This latch part holds a disk tray's lever shut until a button is pressed. Datum: its pivot, an upright 2 mm steel dowel; heights from the middle of the button's arm contact.

- The button pushes 14.3 to the left of the pivot, at 3.6 in front, and moves back by 2.8.
- A coil spring, 4 outside and 3 inside, pushes forwards at the same place with 3.6 to 8.6 N. Its end is 1.4 in front of the pivot.
- The lever's tooth has its holding face 9.3 in front, with its edge 0.5 to the left of the pivot and its body to the right. It is up to 5 high.
- A hand may pull the tooth forwards with 26 N; this must not open the latch.
- The closing tooth pushes the latch aside.
- Room from 3.2 below to 11.9 above round the pivot, but only to 3.3 above at the arm and the hook.
- 200,000 a year.

The button moves backwards but the tooth must be freed sideways, so the catch is a bell crank. Over 14.3 of arm, 2.8 of stroke turns it 11 degrees. Its hook, 9.4 in front of the pivot, then moves left by 1.8 and clears the 1.0 overlap.

That overlap lies evenly on both sides of the pivot's line. A pull on the tooth therefore runs through the dowel and does not turn the catch. At 26 N the finger, 3.2 × 5.6, sees about 9 MPa from bending and tension.

I mould it in acetal, which slides well on the dowel and the tooth, with no undercuts. The bore is 2.2. A hub 14.3 tall keeps the catch upright on the dowel. A small spigot on the arm centres the coil spring, and a hole cores out the thick elbow.

CAD program (FreeCAD, mm):

```python
"""Catch. A bell crank about z: the button pushes its arm, and its hook leaves the lever's tooth."""

import math

import FreeCAD as App
import Part
from FreeCAD import Vector

WALL_T = 0.38
DRAFT = 0.6
BACK = -WALL_T
PLAY = 0.2
BUTTON_AT = (-40, 12.5)
CATCH_AT, CATCH_Z, CATCH_H, HUB_D, HUB_TOP = (-25.7, -9), 12.8, 5.6, 5, 24.3
CATCH_PIN_D = 2
ARM_END, ARM_FRONT, FINGER_X = -43, -12.6, (-30.2, -27)
CORE_AT, CORE_D = (-29.5, -11.2), 1.8  # cores out the catch's elbow
LATCH_Y, HOOK_TIP, HOOK_FRONT, BITE = -18.3, -25.2, -21, 1  # the tooth's face is at LATCH_Y, and the hook overlaps it by BITE
SPRING_FITTED = 10
ARM_BACK, SPIGOT_D, SPIGOT_L = BACK - SPRING_FITTED, 2.6, 1.5


def slab(corners, height):
    """A plate about the XY plane from corners (x, y) or (x, y, radius)."""
    points = [Vector(c[0], c[1], -height / 2) for c in corners]
    part = Part.Face(Part.makePolygon(points + points[:1])).extrude(Vector(0, 0, height))
    for x, y, *radius in corners:
        if radius:
            edges = [e for e in part.Edges if e.CenterOfMass.distanceToPoint(Vector(x, y, 0)) < 1e-4]
            part = part.makeFillet(radius[0], edges)
    return part


def tapered(diameter, length, taper, base, direction):
    """A round boss that narrows by taper degrees from its base."""
    radius = diameter / 2
    return Part.makeCone(radius, radius - length * math.tan(math.radians(taper)), length, base, direction)


(x, y), (left, right), hook = CATCH_AT, FINGER_X, LATCH_Y - PLAY / 2
plan = [(ARM_END, ARM_FRONT, 0.5), (left, ARM_FRONT, 1), (left, HOOK_FRONT, 0.5), (HOOK_TIP - BITE - 0.1, HOOK_FRONT), (HOOK_TIP, hook - 1),
        (HOOK_TIP, hook), (right, hook, 0.7), (right, y - 4, 2), (x + 1, y), (x, y + 1.5), (left - 4, ARM_BACK, 5), (ARM_END, ARM_BACK, 0.5)]
catch = slab([(c[0] - x, c[1] - y, *c[2:]) for c in plan], CATCH_H)
for height in (HUB_TOP - CATCH_Z, -CATCH_H / 2):
    catch = catch.fuse(tapered(HUB_D, abs(height), DRAFT, Vector(0, 0, 0), Vector(0, 0, height)))

spigot = tapered(SPIGOT_D, SPIGOT_L, 10, Vector(BUTTON_AT[0] - x, ARM_BACK - y, 0), Vector(0, 1, 0))
holes = [
    Part.makeCylinder((CATCH_PIN_D + PLAY) / 2, 2 * HUB_TOP, Vector(0, 0, -HUB_TOP)),
    Part.makeCylinder(CORE_D / 2, 2 * HUB_TOP, Vector(CORE_AT[0] - x, CORE_AT[1] - y, -HUB_TOP)),
]

result = catch.fuse(spigot).cut(holes).removeSplitter()
Part.show(result)
```
